The pressure control of a pump senses pressure with a small spring-loaded poppet, and this part is what the poppet closes on. Zero is the step where a 12 mm pilot bore opens into a 25 mm exhaust bore; plus is toward the exhaust.

- Pilot side: oil up to about 385 bar. A spool with a 7 mm tail, and its 11 mm spring, must both stop at -10 mm. The tail has a 3 mm hole in its end and a 2 mm cross hole 4 mm from it, so oil still passes through the tail when it has stopped.
- Poppet: cone of 20° half-angle, seating at +3 mm, with an 11.3 mm disc behind it. Its spring gives 164 N and must yield at about 335 bar.
- The 1.2 L/min let through must escape into the exhaust bore, with some damping. This bore drains through a 3 mm hole in the step, 10.5 mm off the axis, which must stay open to this flow.
- A screwed cap ends at +14 mm with a flat ring from 17.4 to 24 mm diameter. A 15.9 mm spring follower must also stop there.
- 2,000 a year.

164 N at 33.5 MPa asks for 4.9 mm², which is a 2.5 mm hole. The poppet closes on its edge, so the edge must stay sharp: 42CrMo4, nitrided to 55 HRC. In front of the hole the way narrows to a 1.2 mm jet for damping.

The nose is 11.96 mm across and carries an O-ring. Its front face at -10 mm stops the spool and seats the spool's spring.

Oil pushes the seat outward with 113 mm² × 38.5 = 4.4 kN. A 20 mm flange passes this to the cap over 76 mm², or 57 MPa. The flange starts 0.2 mm clear of the step, so from 15 bar up it rests on the cap; without oil the poppet's spring pushes it back onto the step. The flange overlaps the drain hole by 1 mm, but even on the step it leaves 5.1 of the hole's 7.1 mm² open, over four times the area of the jet. Behind the hole an 11.5 mm chamber guides the poppet's disc, and a 3 mm cross hole lets the oil out ahead of the disc. The chamber's rim stops the follower.

The model, in build123d:

```python
"""Pilot seat. It shuts the pilot chamber and rests on the spring cap's nose; its rim is the follower's inward stop.
z rises toward the exhaust; the step between the two bores, the brief's zero, is at z = 82."""

from collections import namedtuple
from math import radians, tan
from build123d import *

PLAY = 0.04  # running fits, off the inner piece's diameter
BLOCK_BACK = 110
CHAMBER_D = 12
EXHAUST_Y = 82
SEAT_FRONT_Y, SEAT_Y, SEAT_D, SEAT_HOLE, SEAT_JET, PILOT_ROOM_D = 72, 85, 20, 2.5, 1.2, 11.5
POPPET_CONE = 4
STUD_L = 14
RING_GROOVE_W = 2.8
RING_GROOVE_DEPTH = 1.6
LEAD_L = 1  # 30 degree entry cones for seals and pistons
LEAD = LEAD_L * tan(radians(30))
CAP_NOSE_Y = BLOCK_BACK - STUD_L
Drilling = namedtuple("Drilling", "name mouths way d depth tap sink ream lead", defaults=(None, None, False, False))
POINT = 0.18
REAM_STOCK = 0.2
REAM_ROOM = 0.5
WAYS = {"+X": (1, 0, 0), "-X": (-1, 0, 0), "+Y": (0, 1, 0), "-Y": (0, -1, 0), "+Z": (0, 0, 1), "-Z": (0, 0, -1)}
NOSE_R = (CHAMBER_D - PLAY) / 2
PILOT_SEAT = [(NOSE_R - 0.3, SEAT_FRONT_Y), (NOSE_R, SEAT_FRONT_Y + 1), (NOSE_R, EXHAUST_Y + 0.2), (SEAT_D / 2, EXHAUST_Y + 0.2), (SEAT_D / 2, CAP_NOSE_Y)]
SEAT_GROOVE = (CHAMBER_D / 2 - RING_GROOVE_DEPTH, SEAT_FRONT_Y + 4, RING_GROOVE_W)


def turned(outline, *grooves):
    """Solid of revolution about z under an outline."""
    points = [(0, outline[0][1]), *outline, (0, outline[-1][1]), (0, outline[0][1])]
    with BuildPart() as part:
        with BuildSketch(Plane.XZ):
            with BuildLine():
                for a, b in zip(points, points[1:]):
                    if len(b) == 3:
                        RadiusArc(a[:2], b[:2], -b[2])
                    elif a[:2] != b:
                        Line(a[:2], b)
            make_face()
            for root, z, width in grooves:
                with Locations((root, z)):
                    Rectangle(root, width, align=Align.MIN, mode=Mode.SUBTRACT)
        revolve(axis=Axis.Z)
    return part.part


def ring(outside, bore, length, z=0):
    with BuildPart() as part:
        with BuildSketch(Plane.XY.offset(z)):
            Circle(outside / 2)
            if bore:
                Circle(bore / 2, mode=Mode.SUBTRACT)
        extrude(amount=length)
    return part.part


def drilled(holes, point=POINT):
    """What the drills, taps and counterbores of these holes take away."""
    cuts = []
    for hole in holes:
        steps = [(s[0], s[-1]) for s in (hole.sink, hole.tap) if s] + [(hole.d, hole.depth)]
        if hole.ream:
            steps.append((hole.d - REAM_STOCK, hole.depth + REAM_ROOM))
        tops = [0] + [depth for _, depth in steps]
        outline = [(d / 2, z) for (d, depth), top in zip(steps, tops) for z in (top, depth)]
        if hole.lead:
            outline[:1] = [(outline[0][0] + LEAD, 0), (outline[0][0], LEAD_L)]
        tool = turned(outline + [(0, tops[-1] + point * steps[-1][0])])
        cuts += [Plane(mouth, z_dir=WAYS[hole.way]) * tool for mouth in hole.mouths]
    return cuts


SEAT_BORE = Drilling("seat", [(0, 0, SEAT_Y)], "-Z", SEAT_HOLE, 8, ream=True)
SEAT_OUTLET = Drilling("cross hole", [(SEAT_D / 2, 0, SEAT_Y + POPPET_CONE / 2)], "-X", 3, SEAT_D)

with BuildPart() as part:
    add(turned(PILOT_SEAT, SEAT_GROOVE))
    add([ring(PILOT_ROOM_D, 0, CAP_NOSE_Y - SEAT_Y, SEAT_Y), *drilled([SEAT_BORE, SEAT_OUTLET])], mode=Mode.SUBTRACT)
    Hole(SEAT_JET / 2, CAP_NOSE_Y)

result = part.part
```
